- Top of a micro servo: mounts it, guides its output and stops its travel.
- Datum: lower face, z = 0, which rests on the user's panel; x from the case's centre.
- Case below: 19.9 × 8.3 mm at its rim. Panel screws: 1.6 mm, at x = ±12.
- Output at x = 5.4: wheel 6.86 mm across up to z = 4.9, hub 4.5 mm to 6, journal 3.98 mm to 7.7. Side load 46 N. Below it on the same axis, a 6.93 mm wheel turns up to z = 0.6.
- Its lug, 1 mm wide, reaches 3.4 mm radius and z = 5.9. It points to +x at centre and must stop at ±95° against 0.134 N m.
- Pin 1 mm at x = 1, top at 6.9; gears up to 5, wheels 6.93 mm.
- Pin 0.6 mm at x = −3.2, top at 5.15; its gear ends at 0.5 and must not climb. The motor's pinion beside it, 1.66 mm across at x = −6.14, ends at 0.8.
- Case screws, 1 mm, arrive at (−8.8, −3) and (8.8, 3), tips at 2.4.
- In the other two corners, lugs of the case enter up to z = 2.4 and locate the cover: 18.28 × 6.68 mm over both, with 0.06 mm of play a side.
- Tooth overlap is as little as 0.25 mm.
- 50,000 a year.

Ears, turret and roof come out of one mould in PA6-GF30. The three axle seats are then drilled and reamed from below in one jig, within 0.02 mm of the large pin's seat, because moulded centres would be too loose for such fine teeth.

The ears are 0.8 mm thick and 27.8 mm over both, with 1.9 mm holes. The turret runs flush into the case's flanks, since the output wheel needs a 7.2 mm room and leaves only 0.6 mm of wall.

The journal's ring is 1.55 mm high, 1.45 mm of it full bore: 46 / (4 × 1.45) = 8 MPa. Two shoulders under it catch the lug. At 2.9 mm mean radius they take 46 N on 0.75 mm², or 62 MPa.

The small pin's socket ends above the 4.7 mm roof, so a boss covers it. A rib beside that pin reaches down to z = 0.65 and keeps its gear from climbing. The mould's gate sits in a dimple over the other pin, where its mark stays below the surface.

The part in FreeCAD (millimetres):

```python
"""Top cover."""

import math
import FreeCAD as App
import Part
from FreeCAD import Vector

LENGTH, WIDTH, CORNER = 20, 8.4, 0.9
WALL, DRAFT = 0.8, 0.5  # thinner beside gears, bores and the bevel
EDGE_ROUND = 0.2
FOOT_BLEND = 0.25
SHUT_OFF = 3
ROOF, TURRET_TOP, BEVEL = 4.7, 7.7, 0.9
EAR_SPAN, EAR_THICK, EAR_HOLE, EAR_PITCH = 27.8, 0.8, 1.9, 24
TURRET_D, LOBE_D, LOBE_BLEND = 8.8, 4.8, 0.6
PAD_D, PAD_HIGH, DIMPLE_D, DIMPLE_DEEP = 2.6, 0.2, 1.4, 0.1
BOSS_D, BOSS_HIGH, BOSS_ROUND = 2.3, 1.3, 0.6
RECESS_X, RECESS_SIZE, RECESS_CORNER, RECESS_DEEP = -5.9, (4.8, 7), 0.5, 0.25
CEILING, LOW_CEILING = ROOF - WALL, ROOF - WALL - RECESS_DEEP
WHEEL_ROOM, PINION_ROOM, HUB_ROOM, TURRET_BORE = 7.2, 3.3, 4.8, 4
SCREW_D = 1
SCREW_PITCH = 0.3
SCREW_INSET = 1.2
SCREW_X, SCREW_Y = LENGTH / 2 - SCREW_INSET, WIDTH / 2 - SCREW_INSET
SCREWS = [(-SCREW_X, -SCREW_Y), (SCREW_X, SCREW_Y)]
COLUMN_D = 2.4
SCREW_PILOT = 0.8
PILOT_DEEP = 3.2
PINION_1, WHEEL_2 = (0.15, 11), (0.15, 45)  # module, teeth
PINION_4, OUTPUT_WHEEL = (0.22, 10), (0.22, 30)


def centres(pinion, wheel):
    return pinion[0] * (pinion[1] + wheel[1]) / 2


OUTPUT_X = 5.4
PIN_A_X = OUTPUT_X - centres(PINION_4, OUTPUT_WHEEL)
PIN_B_X = PIN_A_X - centres(PINION_1, WHEEL_2)
RUN_FIT = 0.01
PRESS_FIT = 0.01
HEAD_PLAY = 0.15
LEAD_IN = 0.1
WHEEL_GAP = 0.4  # between wheels that lie over each other, more than their end play
PIN_A_D = 1
PIN_A_LENGTH = 9.8
PIN_A_Z = -2.9
PIN_B_D = 0.6
PIN_B_LENGTH = 7.5
PIN_B_Z = -2.35
SOCKET_SPARE = 0.12
KEEPER_FROM, KEEPER_WIDTH = 1, 1.6  # a rib of the cover beside pin B keeps gear 1 down
GEAR_2_Z, GEAR_2_FACE = -1.1, 0.6  # z is the flat side of a double gear's wheel
GEAR_3_Z, GEAR_3_FACE = GEAR_2_Z + GEAR_2_FACE + WHEEL_GAP, 0.7
GEAR_4_Z, GEAR_4_FACE, GEAR_4_LENGTH = GEAR_3_Z + GEAR_3_FACE + WHEEL_GAP, 1.1, 4
GEAR_1_Z = 0.5  # its pinion points down
OUTPUT_Z, OUTPUT_FACE = GEAR_4_Z + GEAR_4_FACE + WHEEL_GAP, 2.4
HUB_HIGH = 1.1
STOP_WIDTH = 1
TRAVEL = 95  # degrees to each stop
GEAR_CEILING = GEAR_4_Z + GEAR_4_LENGTH + HEAD_PLAY
TURRET_CEILING = OUTPUT_Z + OUTPUT_FACE + HUB_HIGH + HEAD_PLAY  # the turret's bore is a full ring from here up
# x, z, d, end, through: each seat runs from its mouth at z to its end
COVER_SEATS = [
    (OUTPUT_X, TURRET_CEILING, TURRET_BORE, TURRET_TOP, True),
    (PIN_A_X, GEAR_CEILING, PIN_A_D - PRESS_FIT, PIN_A_Z + PIN_A_LENGTH + SOCKET_SPARE, False),
    (PIN_B_X, LOW_CEILING, PIN_B_D + RUN_FIT, PIN_B_Z + PIN_B_LENGTH + SOCKET_SPARE, False),
]
SLOPE = math.tan(math.radians(DRAFT))
UP = Vector(0, 0, 1)


def edges_at(shape, z):
    return [e for e in shape.Edges if e.BoundBox.ZLength < 1e-3 and abs(e.CenterOfMass.z - z) < 1e-3]


def foot_of(shape):
    """The edges round whatever stands on the part's base plate."""
    flats = [f for f in shape.Faces if f.BoundBox.ZLength < 1e-3]
    plate = sorted(flats, key=lambda f: f.CenterOfMass.z)[1]
    return [w for w in plate.Wires if not w.isSame(plate.OuterWire)][0].Edges


def outline(corners, z):
    """A closed wire round right-angled corners, each given as (x, y, radius)."""
    points = [Vector(x, y, z) for x, y, r in corners]
    count = len(points)
    bends = []
    for i, p in enumerate(points):
        r = corners[i][2]
        back = (points[i - 1] - p).normalize()
        on = (points[(i + 1) % count] - p).normalize()
        bends.append((p + back * r, p + (back + on) * (r * (1 - math.sqrt(0.5))), p + on * r))
    edges = []
    for i, (start, middle, end) in enumerate(bends):
        if corners[i][2] > 0:
            edges.append(Part.Arc(start, middle, end).toShape())
        edges.append(Part.LineSegment(end, bends[(i + 1) % count][0]).toShape())
    return Part.Wire(edges)


def slot(pitch, d, z):
    a, r = pitch / 2, d / 2
    return Part.Wire([
        Part.LineSegment(Vector(-a, -r, z), Vector(a, -r, z)).toShape(),
        Part.Arc(Vector(a, -r, z), Vector(a + r, 0, z), Vector(a, r, z)).toShape(),
        Part.LineSegment(Vector(a, r, z), Vector(-a, r, z)).toShape(),
        Part.Arc(Vector(-a, r, z), Vector(-a - r, 0, z), Vector(-a, -r, z)).toShape(),
    ])


def block(length, width, high):
    return Part.makeBox(length, width, high, Vector(-length / 2, -width / 2, 0))


def tapered_block(length, width, corner, z, high, draft, x=0):
    """A block with rounded corners that narrows from z on, up or down."""
    wires = []
    for level, inset in ((z, 0), (z + high, abs(high) * math.tan(math.radians(draft)))):
        a, b, r = length / 2 - inset, width / 2 - inset, max(corner - inset, 0)
        wires.append(outline([(x + a, -b, r), (x + a, b, r), (x - a, b, r), (x - a, -b, r)], level))
    return Part.makeLoft(wires, True, True)


def room_plan(z, draw):
    """The inside of the case, between its two screw columns."""
    x, y = LENGTH / 2 - WALL - draw, WIDTH / 2 - WALL - draw
    r = COLUMN_D / 2 + draw
    column_x, column_y = SCREW_X - r, SCREW_Y - r
    half = [(x, -y, max(CORNER - WALL, 0.3) - draw), (x, column_y, 0), (column_x, column_y, r), (column_x, y, 0)]
    return outline(half + [(-px, -py, pr) for px, py, pr in half], z)


def output_room():
    """Room for the output gear; above the other gears, only what its hub and lug sweep between the two stops."""
    room = Part.makeCone(WHEEL_ROOM / 2, WHEEL_ROOM / 2 - TURRET_CEILING * SLOPE, TURRET_CEILING)
    room = room.rotated(Vector(0, 0, 0), UP, 180)  # seam towards pin A
    apex = -STOP_WIDTH / 2 / math.sin(math.radians(TRAVEL))
    x, y = WHEEL_ROOM * math.cos(math.radians(TRAVEL)), WHEEL_ROOM * math.sin(math.radians(TRAVEL))
    points = [(apex, 0), (apex + x, y), (-WHEEL_ROOM, y), (-WHEEL_ROOM, -y), (apex + x, -y), (apex, 0)]
    high = TURRET_CEILING - GEAR_CEILING
    stop = Part.Face(Part.makePolygon([Vector(px, py, GEAR_CEILING) for px, py in points])).extrude(UP * high)
    stop = stop.cut(Part.makeCylinder(HUB_ROOM / 2, high, Vector(0, 0, GEAR_CEILING)))
    return room.cut(stop).removeSplitter().translated(Vector(OUTPUT_X, 0, 0))


def drill_point(d):
    return d / 2 / math.tan(math.radians(59))


def seat_hole(x, z, d, end, through):
    """A through bore, or a socket that ends in the drill's point, with its lead-in."""
    r = d / 2
    tip = end if through else end + drill_point(d)
    profile = [(0, z), (r + LEAD_IN, z), (r, z + LEAD_IN), (r, end), (0, tip), (0, z)]
    section = Part.Face(Part.makePolygon([Vector(x + px, 0, pz) for px, pz in profile]))
    return section.revolve(Vector(x, 0, 0), UP, 360)


def roof_boss(z):
    """The boss over pin B, blended into the level z on which it stands."""
    high = ROOF + BOSS_HIGH - z
    r = BOSS_D / 2 + 2 * SLOPE * (ROOF - z)
    boss = Part.makeCone(r, r - high * math.tan(math.radians(2 * DRAFT)), high, Vector(0, 0, z))
    boss = boss.makeFillet(BOSS_ROUND, edges_at(boss, ROOF + BOSS_HIGH))
    base = Part.makeCylinder(BOSS_D / 2 + 2 * EDGE_ROUND, EDGE_ROUND, Vector(0, 0, z - EDGE_ROUND))
    boss = boss.fuse(base).removeSplitter()
    boss = boss.makeFillet(EDGE_ROUND, foot_of(boss))
    return boss.translated(Vector(PIN_B_X, 0, 0))


# Body and turret, which runs flush into both flanks
turret_high = TURRET_TOP - ROOF
turret = Part.makeCone(TURRET_D / 2, TURRET_D / 2 - turret_high * SLOPE, turret_high, Vector(OUTPUT_X, 0, ROOF))
turret = turret.rotated(Vector(OUTPUT_X, 0, 0), UP, 180)  # seam inside the lobe
lobe = Part.makeCone(LOBE_D / 2, LOBE_D / 2 - turret_high * SLOPE, turret_high, Vector(PIN_A_X, 0, ROOF))
turret = turret.fuse(lobe).removeSplitter()
turret = turret.makeFillet(LOBE_BLEND, [e for e in turret.Edges if e.BoundBox.ZLength > 1 and abs(e.CenterOfMass.y) > 1])
turret = turret.fuse(block(EAR_SPAN, 2 * WIDTH, ROOF)).removeSplitter()
turret = turret.makeFillet(FOOT_BLEND, foot_of(turret))
case = tapered_block(LENGTH, WIDTH, CORNER, 0, TURRET_TOP, DRAFT)
cover = case.common(turret).removeSplitter()
cover = cover.makeFillet(EDGE_ROUND, edges_at(cover, TURRET_TOP))
cover = cover.makeFillet(EDGE_ROUND, [e for e in edges_at(cover, ROOF) if type(e.Curve) == Part.Line])
bevel = [(BEVEL, 0), (0, BEVEL), (-BEVEL, 0), (0, -BEVEL), (BEVEL, 0)]
bevel = Part.Face(Part.makePolygon([Vector(x - LENGTH / 2, -WIDTH, z + ROOF) for x, z in bevel]))
cover = cover.cut(bevel.extrude(Vector(0, 2 * WIDTH, 0)))

# Ears, blended into the end walls
ears = Part.makeLoft([slot(EAR_SPAN - WIDTH, WIDTH, 0),
                      slot(EAR_SPAN - WIDTH, WIDTH - 2 * EAR_THICK * SLOPE, EAR_THICK)], True, True)
ears = ears.makeFillet(EDGE_ROUND, edges_at(ears, EAR_THICK))
roots = case.fuse(block(EAR_SPAN, 2 * WIDTH, EAR_THICK)).removeSplitter()
roots = roots.makeFillet(FOOT_BLEND, foot_of(roots))
roots = roots.common(tapered_block(LENGTH + 3 * FOOT_BLEND, WIDTH - 3 * EDGE_ROUND, 0, 0, 2 * EAR_THICK, SHUT_OFF))
roots = roots.cut(case)
cover = cover.fuse([ears, roots]).removeSplitter()
for x in (-EAR_PITCH / 2, EAR_PITCH / 2):
    cover = cover.cut(Part.makeCylinder(EAR_HOLE / 2, EAR_THICK, Vector(x, 0, 0)))

# Recess in the roof, boss over pin B, dimpled pad over pin A
cover = cover.cut(tapered_block(RECESS_SIZE[0], RECESS_SIZE[1], RECESS_CORNER, ROOF, -RECESS_DEEP, 10, RECESS_X))
cover = cover.fuse(roof_boss(ROOF - RECESS_DEEP)).removeSplitter()
pad = Part.makeCone(PAD_D / 2, PAD_D / 2 - PAD_HIGH, PAD_HIGH, Vector(PIN_A_X, 0, TURRET_TOP))
cover = cover.fuse(pad).removeSplitter()
cover = cover.cut(Part.makeCone(DIMPLE_D / 2 - 2 * DIMPLE_DEEP, DIMPLE_D / 2, DIMPLE_DEEP,
                                Vector(PIN_A_X, 0, TURRET_TOP + PAD_HIGH - DIMPLE_DEEP)))

# Gear room, with the flanks relieved for the wheels
room = Part.makeLoft([room_plan(0, 0), room_plan(CEILING, CEILING * SLOPE)], True, True)
room = room.cut(Part.makeBox(LENGTH, WIDTH, ROOF, Vector(PIN_B_X + BOSS_D / 2 - LENGTH, -WIDTH / 2, LOW_CEILING)))
room = room.cut(tapered_block(WALL, KEEPER_WIDTH, EDGE_ROUND, LOW_CEILING, GEAR_1_Z + HEAD_PLAY - LOW_CEILING, DRAFT,
                              PIN_B_X - KEEPER_FROM - WALL / 2))
wheel_room = Part.makeCone(WHEEL_ROOM / 2, WHEEL_ROOM / 2 - LOW_CEILING * SLOPE, LOW_CEILING, Vector(PIN_A_X, 0, 0))
pinion_room = Part.Face(slot(OUTPUT_X - PIN_A_X, PINION_ROOM, CEILING)).extrude(UP * (GEAR_CEILING - CEILING))
pinion_room = pinion_room.translated(Vector((PIN_A_X + OUTPUT_X) / 2, 0, 0))
room = room.fuse([wheel_room, output_room(), pinion_room]).removeSplitter()
cover = cover.cut(room)

# The seats, and pilot holes for the screws
for seat in COVER_SEATS:
    cover = cover.cut(seat_hole(*seat))
for x, y in SCREWS:
    cover = cover.cut(Part.makeCylinder(SCREW_PILOT / 2, PILOT_DEEP, Vector(x, y, 0)))
    cover = cover.cut(Part.makeCone(SCREW_D / 2 + LEAD_IN / 2, SCREW_PILOT / 2, SCREW_PITCH / 2, Vector(x, y, 0)))

result = cover.removeSplitter()
Part.show(result)
```
